This arm links the shoulder and elbow of a painting robot. 400 a year.

Datum: the shoulder axis is y, the arm runs along x, in mm. The elbow axis is parallel, at x = 980.

- Both reducers' output faces lie at y = -142. Shoulder: 196 across, nine M12 on a 160 circle, 60 cable way. Elbow: 150 across, nine M10 on a 120 circle, 45 cable way.
- Round each output an air seal's steel sleeve is shrunk on, with bores of about 265 and 195.
- An 8 mm dowel clocks each output, on the screws' circle and midway between two of them: at x = -75.18, z = 27.36 and at x = 923.62, z = 20.52. It stands 10 mm deep in the arm.
- An M6 screw holds the arm's earth lead on bare metal inside, at x = 40, z = 33.
- Turret and forearm end at y = -152 and must not touch the arm.
- Peak torque 3,400 N m at the shoulder, 1,225 N m at the elbow.
- A cable bundle runs inside. Its two brackets are held by M6 screws at x = 121 and 140 (z = -52) and x = 868 and 887 (z = 52), on faces at y = -184.
- Fitters must reach screws and brackets from the side away from the reducers. The inside holds air pressure.

A closed, airtight box with room for cables points to a hollow casting. A356 is sand cast flat round one long core, and the openings under the two covers also hold that core.

The walls are 9 mm. The narrowest closed section, near x = 620, is about 198 × 133 mm. Even the full shoulder peak would bend it by only about 14 MPa, so it stays stiff.

At each end a hub takes the reducer in a recess 5 mm deep, with a 20 mm wall behind it for the screws. Nine M12 at 38 kN hold 4.1 kN m by friction, more than the 3.4 kN m peak. Spot faces let washers spread the heads' load on the soft metal.

Round the shoulder hub the end wall is 8 mm thicker, since the torque crosses it to reach the skin. The casting's side stops at y = -153.5, 1.5 mm clear of its neighbours. Pads inside carry the bracket threads.

CAD program (build123d, mm):

```python
"""Lower arm."""

import functools
import math
from bisect import bisect
from collections import namedtuple
from itertools import accumulate
from build123d import *

ARM_LENGTH = 980
SHOULDER_HOOPS = [(-182, -153.5, 182, -153.5, 182, 2), (-183, -190, 192, -210, 181, 2), (-183, -230, 208, -280, 174, 2), (-180, -270, 192, -324, 160, 2)]
ELBOW_HOOPS = [(847, -153.5, 1113, -153.5, 133, 2), (832, -200, 1113, -166, 129, 2), (808, -252, 1113, -180, 121, 2), (809, -294, 1112, -193, 108, 2)]
ARM_HOOPS = [(-20, -280, -20, -166, 175, 3.5), (55, -297, 55, -158, 171, 4), (130, -308, 130, -157, 156, 4.3), (200, -317, 200, -159, 140, 4.4),
             (300, -319, 300, -163, 121, 4.4), (450, -312, 450, -169, 105, 4.4), (620, -304, 620, -171, 99, 4.4), (780, -293, 780, -168, 103, 4.4),
             (860, -270, 860, -162, 111, 3.8), (960, -228, 960, -159, 116, 3)]
SKIN_DRAFT = 0.015
BLEND_WIDTH, BLEND_SINK = 36, 1  # how far a blend runs out on each of two skins, and by how much its edges dip under them
ARM_WALL = 9
INNER_EARTH = (52, 140)  # radius and angle of the earth screw behind the shoulder hub
Cover = namedtuple("Cover", "hoop middle rise dome screws first inset pocket")
LOW_DOME = ((1, 0), (0.98, 0.17), (0.92, 0.38), (0.78, 0.6), (0.55, 0.82), (0.3, 0.95), (0.03, 1))  # share of the outline, share of the rise
SHOULDER_COVER = Cover(SHOULDER_HOOPS[-1], Plane.XY, 30, LOW_DOME, 7, 0, 15, 24)
ELBOW_COVER = Cover(ELBOW_HOOPS[-1], Plane.XY, 52, LOW_DOME, 5, 0.5, 14, 18)
LIP_MARGIN, LIP_THICKNESS = 9, 16  # flange under a cover
Bearing = namedtuple("Bearing", "name bore outer width grams")
BEARING_6004, BEARING_6003 = Bearing("BEARING 6004", 20, 42, 12, 0), Bearing("BEARING 6003", 17, 35, 10, 0)
Winding = namedtuple("Winding", "d stack overhang gap bore rim torque stator_grams rotor_grams")
Brake = namedtuple("Brake", "torque d length circle screw screw_length bore hub hub_length disc key grams")
Motor = namedtuple("Motor", "name winding brake body square circle screw pilot nose nose_length key front rear seal tie_circle tie_screw tie_length socket_at lead lead_at")
LARGE_MOTOR = Motor("Large", Winding(115, 50, 6.5, 87, 72, 2.8, 8.2, 1470, 683), Brake(20, 103, 42.8, 90, 5, 50, 14, 30, 20, 7, (5, 14), 1500),
                    131, 132, 150, 8, 56, 14, 29.5, (5, 14), BEARING_6004, BEARING_6003, 35, 123, 4, 20, 26, 6, 47)
MEDIUM_MOTOR = Motor("Medium", Winding(85, 46, 5.5, 63, 51, 2.3, 4.6, 780, 410), Brake(9, 87, 36.3, 72, 4, 45, 14, 25, 18, 7, (5, 14), 900),
                     105, 106, 120, 6, 44, 14, 29.5, (5, 14), BEARING_6003, BEARING_6003, 30, 99, 3, 20, 34, 6, 38)
Drive = namedtuple("Drive", "name rated ratio grams flange case length ledge circle screw screw_length output output_circle output_screw "
                            "tube sleeve gear_circle teeth cavity track motor lid inlet stay")
LARGE_DRIVE = Drive("Large", 1176, 36.75, 19500, 250, 199, 72, 42, 233, 10, 35, 172, 140, 12, 60, 100, 84, 108, 168, 240, LARGE_MOTOR, 199, 135, (97, 270))
MEDIUM_DRIVE = Drive("Medium", 490, 32.54, 14600, 222, 182, 68, 39, 208, 8, 30, 150, 120, 10, 45, 86, 70, 85, 140, 200, MEDIUM_MOTOR, 182, 225, None)
HEAVY_DRIVE = LARGE_DRIVE._replace(name="Heavy", rated=1470, grams=24500, flange=280, case=224, circle=260, output=196, output_circle=160, track=270)
SIDE_FACE = -142
OUTPUT_RECESS = 5
OUTPUT_WALL = 20
WEAR_SLEEVE = (2.5, -11.5, 16)
DRIVE_DOWEL = (8, 20)
STAY_HEIGHT = 34
STAY_ASIDE = 52
STAY_SCREWS = (62, 81)
ARM_PAD_Y, ARM_PAD_WIDTH, ARM_STAYS_X = -184, 22, (202, 806)
SHOULDER_WEB = [(100, -1), (130, 8), (185, 8), (230, -1)]  # radius, and by how much the wall round the shoulder hub is thickened
PRESS = 0.02
LEAD_IN = 0.5
PILOT_PLAY = 0.15
WASHERS = {12: (13, 24, 2.5), 10: (10.5, 20, 2), 6: (6.4, 12, 1.6)}  # ISO 7089
Thread = namedtuple("Thread", "pitch clearance head counterbore socket")
THREADS = {3: Thread(0.5, 3.4, 5.5, 6, 2.5), 4: Thread(0.7, 4.5, 7, 8, 3), 5: Thread(0.8, 5.5, 8.5, 10, 4), 6: Thread(1, 6.6, 10, 11, 5),
           8: Thread(1.25, 9, 13, 15, 6), 10: Thread(1.5, 11, 16, 18, 8), 12: Thread(1.75, 13.5, 18, 20, 10), 20: Thread(2.5, 22, 30, 33, 17)}
DRILL_POINT = 140
SIDE_DRIVE = Plane((0, SIDE_FACE, 0), x_dir=(-1, 0, 0), z_dir=(0, 1, 0)).location
J3_IN_ARM = Pos(ARM_LENGTH, 0, 0) * SIDE_DRIVE
OVER = Rot(180, 0, 0)
ARM_STAYS = [Plane((x, ARM_PAD_Y - STAY_HEIGHT, 0), x_dir=(0, 0, side), z_dir=(side, 0, 0)).location for x, side in zip(ARM_STAYS_X, (1, -1))]


def pair(value):
    return value if isinstance(value, tuple) else (value, value)


def half_oval(length, half, n0, n1, count):
    """Evenly spaced points (along, across) from one end of a chord over one side to its other end."""
    turns = [(math.cos(k * math.pi / 600), math.sin(k * math.pi / 600) * (k < 600)) for k in range(601)]
    draft = [SKIN_DRAFT * min(max(3 * (n - 3.2), 0), 1) for n in (n0, n1)]  # only a full hoop has flanks that need it
    fine = [((length / 2 - draft[c > 0] * abs(half) * s) * c / (r := (abs(c) ** (n := n1 if c > 0 else n0) + s**n) ** (1 / n)), half * s / r) for c, s in turns]
    run = [0, *accumulate(map(math.dist, fine, fine[1:]))]
    spots = [(bisect(run, s := run[-1] * k / count) - 1, s) for k in range(1, count)]
    return [fine[0], *(tuple(a + (b - a) * (s - run[i]) / (run[i + 1] - run[i]) for a, b in zip(fine[i], fine[i + 1])) for i, s in spots), fine[-1]]


def even(hoops):
    """Hoops at even steps, on curves that pass through the given ones and never overshoot them."""
    flat = [(*h[:4], *pair(h[4]), *pair(h[5])) for h in hoops]
    steps = [max(math.dist(a[:2], b[:2]), math.dist(a[2:4], b[2:4]), abs(a[4] - b[4])) ** 0.7 for a, b in zip(flat, flat[1:])]
    rates = [[(v - u) / h for u, v in zip(a, b)] for a, b, h in zip(flat, flat[1:], steps)]
    slopes = [rates[0], *([2 * p * q / (p + q) if p * q > 0 else 0 for p, q in zip(a, b)] for a, b in zip(rates, rates[1:])), rates[-1]]
    out, count = [], 3 * len(hoops)
    for i in range(count):
        s, k = i * sum(steps) / (count - 1), 0
        while k < len(steps) - 1 and s > steps[k]:
            s, k = s - steps[k], k + 1
        t, h = s / steps[k], steps[k]
        out.append([(1 + 2 * t) * (1 - t) ** 2 * a + t * (1 - t) ** 2 * h * p + t * t * (3 - 2 * t) * b + t * t * (t - 1) * h * q
                    for a, b, p, q in zip(flat[k], flat[k + 1], slopes[k], slopes[k + 1])])
    return out


def skin_points(hoops, wall, side):
    """Rows of points on one side of a skin, or a wall's thickness under it."""
    rows = []
    for x0, y0, x1, y1, above, below, n0, n1 in even(hoops):
        mid, chord = Vector(x0 + x1, y0 + y1) / 2, Vector(x1 - x0, y1 - y0)
        rows.append([mid + chord.normalized() * u + Vector(0, 0, side * v) for u, v in half_oval(chord.length, above if side > 0 else below, n0, n1, 28)])
    if not wall:
        return rows
    inner = []
    for i, row in enumerate(rows):
        inner.append([])
        square = (row[0] - row[-1]).cross(Vector(0, 0, 1)).normalized()
        for j, point in enumerate(row):
            across = row[j + 1] - row[j - 1] if 0 < j < len(row) - 1 else Vector(0, 0, 1)
            normal = across.cross(rows[min(i + 1, len(rows) - 1)][j] - rows[max(i - 1, 0)][j]).normalized()
            normal *= math.copysign(wall, normal.dot((row[0] + row[-1]) / 2 - point))
            inner[-1].append(point + normal - square * (normal.dot(square) if i in (0, len(rows) - 1) else 0))
    return inner


def skin(hoops, at=Plane.XY, wall=0):
    """A smooth solid through the hoops, whose middle plane is at; with a wall, the room inside it."""
    rows = [above[::-1] + below[1:] for above, below in zip(skin_points(hoops, wall, 1), skin_points(hoops, wall, -1))]
    mantle = Face.make_surface_from_array_of_points(rows, tol=0.05, min_deg=3, max_deg=3)
    ends = [Face(Wire([min(mantle.edges(), key=lambda e: (e @ 0.5 - row[28]).length)])) for row in (rows[0], rows[-1])]
    return Solid(Shell([mantle, *ends])).fix().moved(at.location)


def blend(one, other, plan):
    """A cove lofted round the crease in which two skins meet, which is a ring when seen on the plane plan. It narrows where a skin ends."""
    faces = [solid.faces().sort_by(SortBy.AREA) for solid in (one, other)]
    crease = [edge for edge in faces[0][-1].intersect(faces[1][-1]).edges() if edge.length > 2 * BLEND_WIDTH]
    count, sections = 48 // len(crease), []
    ring = [round(edge @ ((k + 0.5) / count), 2) for edge in crease for k in range(count)]
    middle = sum(ring, Vector()) / len(ring)
    for spot in sorted(ring, key=lambda p: plan.x_dir.get_signed_angle(p - middle - plan.z_dir * plan.z_dir.dot(p - middle), plan.z_dir)):
        normals, runs = [mantle.normal_at(spot) for *_, mantle in faces], []
        out = (normals[0] + normals[1]).normalized()
        for (*ends, mantle), normal in zip(faces, normals):
            room = min(abs(end.normal_at().dot(spot - end.position_at(0, 0))) for end in ends)
            away = (out - normal * out.dot(normal)).normalized() * BLEND_WIDTH * math.tanh(0.8 * room / BLEND_WIDTH)
            runs.append([mantle.closest_points(spot + away * share)[0] for share in (1, 0.25)])
        (first, near), (last, far) = runs
        cove = [first - normals[0] * BLEND_SINK, near + far - spot, last - normals[1] * BLEND_SINK]
        root = spot - out * (2 * BLEND_SINK + 0.4 * min((first - spot).length, (last - spot).length))
        sections.append(Wire([Edge.make_spline(cove, parameters=[0, 0.5, 1]), Edge.make_line(cove[-1], root), Edge.make_line(root, cove[0])]))
    return Solid.make_loft([*sections, sections[0]])


Holes = namedtuple("Holes", "name kind places d depth thread pitch tapped", defaults=(0, 0, 0))


def polar(radius, angle):
    return radius * math.cos(math.radians(angle)), radius * math.sin(math.radians(angle))


def spots(points, z, down=False, at=Location()):
    return [at * Pos(x, y, z) * (OVER if down else Location()) for x, y in points]


def bolt_circle(d, count, z, down=False, first=0, at=Location()):
    angles = count if isinstance(count, tuple) else [first + 360 * k / count for k in range(count)]
    return spots([polar(d / 2, angle) for angle in angles], z, down, at)


def clearance(name, places, size, depth):
    return Holes(name, "through", places, THREADS[size].clearance, depth)


def tapped(name, places, size, depth, through=False, pitch=None):
    pitch = pitch or THREADS[size].pitch
    return Holes(name, "through" if through else "blind", places, round(size - pitch + 0.01, 1), depth if through else depth + 2 * pitch, size, pitch, depth)


def drill(holes):
    """The holes as solids to take away."""
    cutters = []
    for h in holes:
        point = h.d / 2 / math.tan(math.radians(DRILL_POINT / 2)) if h.kind in ("blind", "reamed") else 0
        past = 0.5 * (h.kind == "through")
        mouth = (h.thread or h.d) / 2
        wall = [(mouth, -h.tapped), (h.d / 2, -h.tapped), (h.d / 2, -h.depth)] if h.thread and not past else [(mouth, -h.depth - past)]
        cutter = turned([(0, 0.5), (mouth, 0.5), *wall, (0, -h.depth - past - point)])
        cutters += [cutter.moved(place) for place in h.places]
    return cutters


Profile = namedtuple("Profile", "outside bore")  # each a run of (radius, z) with z rising


def steps(z, *lengths):
    """A run of (radius, z) from z on: each length is (diameter, end), or ((diameter, diameter), end) for a cone."""
    run = []
    for d, end in lengths:
        run += [point for point in ((pair(d)[0] / 2, z), (pair(d)[1] / 2, end)) if not run or math.dist(point, run[-1]) > 1e-6]
        z = end
    return run


def section(shape):
    """The half section of a profile or of a closed run of (radius, z), to revolve about Z."""
    points = [*shape.outside, *shape.bore[::-1]] if isinstance(shape, Profile) else shape
    return Face(Wire.make_polygon([(r, 0, z) for r, z in points]))


def turned(points):
    return Solid.revolve(section(points), 360, Axis.Z)


def stepped(z, *lengths):
    run = steps(z, *lengths)
    return turned([(0, z), *run, (0, run[-1][1])])


def rod(d, start, end):
    return stepped(start, (d, end))


def bored(run):
    """What boring out a run of (radius, z) takes away."""
    return turned([(0, run[0][1]), *run, (0, run[-1][1])])


def seat(z, *lengths):
    """A stepped bore that opens toward -z, with a lead-in at its mouth and under each wide ledge."""
    run = []
    for d, end in lengths:
        led_in = not run or run[-1][0] - d / 2 >= 6
        run += [*([(d / 2 + LEAD_IN, z), (d / 2, z + LEAD_IN)] if led_in else [(d / 2, z)]), (d / 2, end)]
        z = end
    return run


def cover_seat(cover):
    """The joint face on the casting: x along the chord, z outward."""
    x0, y0, x1, y1 = cover.hoop[:4]
    return cover.middle.location * Plane(((x0 + x1) / 2, (y0 + y1) / 2, 0), x_dir=(x1 - x0, y1 - y0, 0), z_dir=(y1 - y0, x0 - x1, 0)).location


def cover_outline(cover, inset, count=28):
    """Evenly spaced points round the cover, so far inside its edge."""
    length, (above, below) = math.dist(cover.hoop[:2], cover.hoop[2:4]), pair(cover.hoop[4])
    sides = [half_oval(length, half, *pair(cover.hoop[5]), count) for half in (above, -below)]
    edge = [Vector(p) for p in sides[0][:-1] + sides[1][:0:-1]]
    ways = [(edge[(k + 1) % len(edge)] - edge[k - 1]).normalized() for k in range(len(edge))]
    return [(p.X - way.Y * inset, p.Y + way.X * inset) for p, way in zip(edge, ways)]


def cover_slab(cover, inset, start, end):
    outline = Edge.make_spline([Vector(x, y, start) for x, y in cover_outline(cover, inset)], periodic=True)
    return Solid.extrude(Face(Wire([outline])), (0, 0, end - start))


def cover_screws(cover):
    return [(round(x, 1), round(y, 1)) for x, y in cover_outline(cover, cover.inset, 5 * cover.screws)[round(10 * cover.first)::10]]


def cover_taps(cover):
    return tapped("cover screws", spots(cover_screws(cover), 0, at=cover_seat(cover)), 6, 11.5)


def cover_lip(cover):
    """The flange that stays under a cover, and the opening through it."""
    return [cover_slab(cover, *sizes).moved(cover_seat(cover)) for sizes in ((-15, -LIP_THICKNESS, 5), (cover.inset + LIP_MARGIN, -LIP_THICKNESS - 1, 1))]


def output_dowel(drive):
    return Pos(polar(drive.output_circle / 2, 20))


def dowel_hole(place):
    return Holes("dowel", "reamed", [place], DRIVE_DOWEL[0] - PRESS, DRIVE_DOWEL[1] / 2 + 1)


def stay_screws(at, height=0):
    return [at * Pos(-STAY_ASIDE, height - STAY_HEIGHT, -z) * Rot(-90, 0, 0) for z in STAY_SCREWS]


def stay_taps(at):
    return tapped("cable stay screws", stay_screws(at), 6, 9.5)


def output_seat(drive):
    """The recess for the reducer's output flange and the way for the harness, as a run with z rising."""
    return [(r, -z) for r, z in seat(-OUTPUT_RECESS, (drive.output + PILOT_PLAY, 0), (drive.tube, OUTPUT_WALL + 1))][::-1]


def washer_seat(drive):
    return drive.output_circle + WASHERS[drive.output_screw][1] + 4


def output_cuts(drive):
    """The recess, and the spot face behind it for the screws' washers."""
    return [bored(output_seat(drive)), rod(washer_seat(drive), -OUTPUT_WALL - 4, -OUTPUT_WALL)]


def sleeve_seat(drive):
    return drive.track - 2 * WEAR_SLEEVE[0]


def output_hub(drive):
    d = sleeve_seat(drive)
    return stepped(WEAR_SLEEVE[1] - 1, (d, OUTPUT_RECESS - 1), ((d, d - 2), OUTPUT_RECESS))


def output_holes(drive, at):
    return [clearance("output screws", bolt_circle(drive.output_circle, 9, 0, at=at), drive.output_screw, OUTPUT_WALL), dowel_hole(at * output_dowel(drive))]


def earth_tap(at):
    return tapped("earth screw", spots([polar(*INNER_EARTH)], 0, at=at), 6, OUTPUT_WALL, through=True)


ARM_ENDS = ((HEAVY_DRIVE, SIDE_DRIVE, SHOULDER_COVER), (MEDIUM_DRIVE, J3_IN_ARM, ELBOW_COVER))


@functools.cache
def lower_arm_body():
    beam, shoulder, elbow = skin(ARM_HOOPS), skin(SHOULDER_HOOPS), skin(ELBOW_HOOPS)
    with BuildPart() as body:
        for solid in (beam, shoulder, elbow, blend(beam, shoulder, Plane.YZ), blend(beam, elbow, Plane.YZ)):
            add(solid)
        for drive, at, _ in ARM_ENDS:
            add(output_hub(drive).moved(at))
    return body.part


@functools.cache
def lower_arm_room():
    with BuildPart() as room:
        for hoops in (ARM_HOOPS, SHOULDER_HOOPS, ELBOW_HOOPS):
            add(skin(hoops, wall=ARM_WALL))
        split(bisect_by=Plane.XZ.offset(OUTPUT_WALL + 2 - SIDE_FACE))
        web = [(r, -OUTPUT_WALL - 2 - rise) for r, rise in SHOULDER_WEB]
        add(turned([(web[0][0], 0), *web, (web[-1][0], 0)]).moved(SIDE_DRIVE), mode=Mode.SUBTRACT)
        with BuildSketch(Plane.XZ.offset(-ARM_PAD_Y)):
            for near, far in ([at.position for at in stay_screws(stay)] for stay in ARM_STAYS):
                with Locations(((near.X + far.X) / 2, near.Z)):
                    SlotCenterToCenter(abs(near.X - far.X), ARM_PAD_WIDTH)
        extrude(amount=-25, taper=-5, mode=Mode.SUBTRACT)
        for _, _, cover in ARM_ENDS:
            lip, opening = cover_lip(cover)
            add(lip, mode=Mode.SUBTRACT)
            add(opening)
    return room.part


def lower_arm_holes():
    return [*(holes for drive, at, cover in ARM_ENDS for holes in (*output_holes(drive, at), cover_taps(cover))), *map(stay_taps, ARM_STAYS), earth_tap(SIDE_DRIVE)]


with BuildPart() as part:
    add(lower_arm_body())
    add(lower_arm_room(), mode=Mode.SUBTRACT)
    add([cut.moved(at) for drive, at, _ in ARM_ENDS for cut in output_cuts(drive)], mode=Mode.SUBTRACT)
    add(drill(lower_arm_holes()), mode=Mode.SUBTRACT)

result = part.part
```
